Six RJ45 jacks need a front frame that holds them in a window of a 1.5 mm steel panel; from the window's centre and the steel's front, the window is 97.1 x 27.5 mm with 5.7 mm round lugs at x = ±49.6, y = -2.6, and the next module is 109.5 mm away. The jacks stand at 15.5 mm pitch on y = -2.6, each 15.3 x 16.8 mm with a flange 11.9 wide from y = -11.6 to +6.8 just behind the front frame, and their board lies 20.1 mm back, held by two 2.2 mm tapping screws at the lugs that reach 12.4 mm past it. The screws come through the IDC housing behind the board, whose four feet, 5.4 x 2.6 mm at x = ±51.7, y = ±12, stand on the back of the steel. Above the jacks go an 89 x 7.3 mm card and a 93 x 10.2 x 1.2 mm clear cover with 3.2 mm wide barbed legs at x = ±46.5, y = 9.5 and x = 0, ±31, y = 7.7, catching 6 mm back; a cord may pull with 75 N, plastics must be V-0, and 240,000 are needed a year.

A rim of 109 x 32.5 x 2.4 mm covers the window by at least 2 mm, or 1.45 at the notch in its top edge, and stops the module from going backward. Behind it a box-shaped carrier, 96.6 x 27 mm, passes the window with 0.25 mm of play and reaches the board, which rests on its walls. These are 1.7 mm thick at the rim and about 1.35 at the board, because both faces are drafted.

The material is PC-ABS V0, moulded in two halves without side cores: the catches for the cover's legs are cored from behind.

The screw bosses are 5.2 mm across at the rim. Their holes are 3 mm wide for the first 6 mm, then 1.8 mm, so the screw cuts its thread over the last 6.4 mm.

The cover's seat is 1.2 mm thick, and 0.9 under the card's pocket. A 1.2 mm pad behind it backs it when a cord pulls a jack's flange forward. A 5 mm notch in the top edge lets a fingernail under the cover.

The model, in CadQuery:

```python
"""Bezel. Its rim lies on the front of the steel; two screws draw it against the IDC housing's feet behind."""

import cadquery as cq

DRAFT = 0.5
BEZEL_W, BEZEL_H, BEZEL_T, BEVEL = 109, 32.5, 2.4, 2
PORT_PITCH = 15.5
PORT_Y = -2.6
PLAY = 0.1
JACK_D = 20  # from a jack's flange to the board
CARRIER_W, CARRIER_H, CARRIER_D, CARRIER_R, WALL = 96.6, 27, JACK_D + PLAY, 2.2, 1.7
SCREW_X = 49.6
BOSS_D = 5.2
BORE_D = 3
BORE_L = 6
PILOT_D = 1.8
PILOT_L = 13
PAD_Y, PAD_T, RIB_T = 7.8, 1.2, 1.6
COVER_W = 93
COVER_T = 1.2
CARD_W = 89
CARD_H = 7.3
CARD_Y = 11.95
POCKET_D = 0.3
LEG_Y = 9.5
LEG_W = 3.2
LEG_ROOM = 2.1
LEG_CATCH = 6
MID_LEGS = 3
PRY_X = 42
PRY_W = 5
JACK_H = 16.8


def row(count, pitch):
    return [(i - (count - 1) / 2) * pitch for i in range(count)]


LEG_XS = row(MID_LEGS, 2 * PORT_PITCH)
SCREWS = [(x, PORT_Y) for x in (-SCREW_X, SCREW_X)]  # off the module's middle, so that their lugs key it in its window
RECESS_Z = BEZEL_T - COVER_T


def band(width, low, high, xs=(0,)):
    """A rectangle between two heights, at each x."""
    return cq.Workplane("XY").pushPoints([(x, (low + high) / 2) for x in xs]).rect(width, high - low)


def rounded(width, height, radius):
    sketch = cq.Sketch().rect(width, height).vertices().fillet(radius)
    return cq.Workplane("XY").placeSketch(sketch)


recess_w, ceiling = COVER_W + 2 * PLAY, CARRIER_H / 2 - WALL + PLAY

bezel = (
    cq.Workplane("XY")
    .rect(BEZEL_W, BEZEL_H)
    .extrude(BEZEL_T)
    .faces(">Z")
    .edges()
    .chamfer(BEVEL)
)

# flat seat for the label's cover
bezel = bezel.cut(band(recess_w, PORT_Y, BEZEL_H / 2).extrude(BEZEL_T))
bezel = bezel.union(band(recess_w, PORT_Y, BEZEL_H / 2).extrude(RECESS_Z))

# pocket for the card
bezel = bezel.cut(
    cq.Workplane("XY", origin=(0, CARD_Y, RECESS_Z))
    .rect(CARD_W + 2 * PLAY, CARD_H + 2 * PLAY)
    .extrude(-POCKET_D)
)

# carrier and screw bosses
carrier = rounded(CARRIER_W, CARRIER_H, CARRIER_R).extrude(-CARRIER_D, taper=DRAFT)
bosses = (
    cq.Workplane("XY", origin=(0, PORT_Y, 0))
    .slot2D(2 * SCREW_X + BOSS_D, BOSS_D)
    .extrude(-CARRIER_D, taper=DRAFT)
)
bezel = bezel.union(carrier.union(bosses))

# room for six jacks
bezel = bezel.cut(
    rounded(CARRIER_W - 2 * WALL, CARRIER_H - 2 * WALL, CARRIER_R - WALL).extrude(-CARRIER_D, taper=-DRAFT)
)

# stepped screw holes
bezel = bezel.cut(
    cq.Workplane("XY", origin=(0, 0, -CARRIER_D))
    .pushPoints(SCREWS)
    .circle(BORE_D / 2)
    .extrude(BORE_L, taper=DRAFT)
)
bezel = bezel.cut(
    cq.Workplane("XY", origin=(0, 0, BORE_L - CARRIER_D))
    .pushPoints(SCREWS)
    .circle(PILOT_D / 2)
    .extrude(PILOT_L, taper=DRAFT)
)

# window for the jacks, slots for the cover's legs, and a notch to pry it off
bezel = bezel.cut(
    cq.Workplane("XY", origin=(0, PORT_Y, 0)).rect(recess_w, JACK_H + 2 * PLAY).extrude(BEZEL_T)
)
bezel = bezel.cut(
    cq.Workplane("XY")
    .pushPoints([(x, LEG_Y) for x in row(2, recess_w - LEG_ROOM)])
    .rect(LEG_ROOM, LEG_W + 2 * PLAY)
    .extrude(BEZEL_T)
)
bezel = bezel.cut(band(LEG_W + 2 * PLAY, PORT_Y, PAD_Y, LEG_XS).extrude(BEZEL_T))
bezel = bezel.cut(band(PRY_W, CARRIER_H / 2 + WALL, BEZEL_H / 2, [PRY_X]).extrude(BEZEL_T))

# catches for the end legs
bezel = bezel.cut(
    cq.Workplane("XY", origin=(0, LEG_Y, -LEG_CATCH))
    .rect(BEZEL_W, LEG_W + 2 * PLAY)
    .extrude(-CARRIER_D, taper=-DRAFT)
)

# ribs that the middle legs catch behind
bezel = bezel.union(band(RIB_T, PAD_Y, ceiling + 2 * PLAY, LEG_XS).extrude(-LEG_CATCH, taper=DRAFT))

# pad that backs the label's floor against a pull on the jacks
bezel = bezel.union(band(recess_w - 2 * LEG_ROOM, PAD_Y, ceiling).extrude(-PAD_T))

result = bezel
```
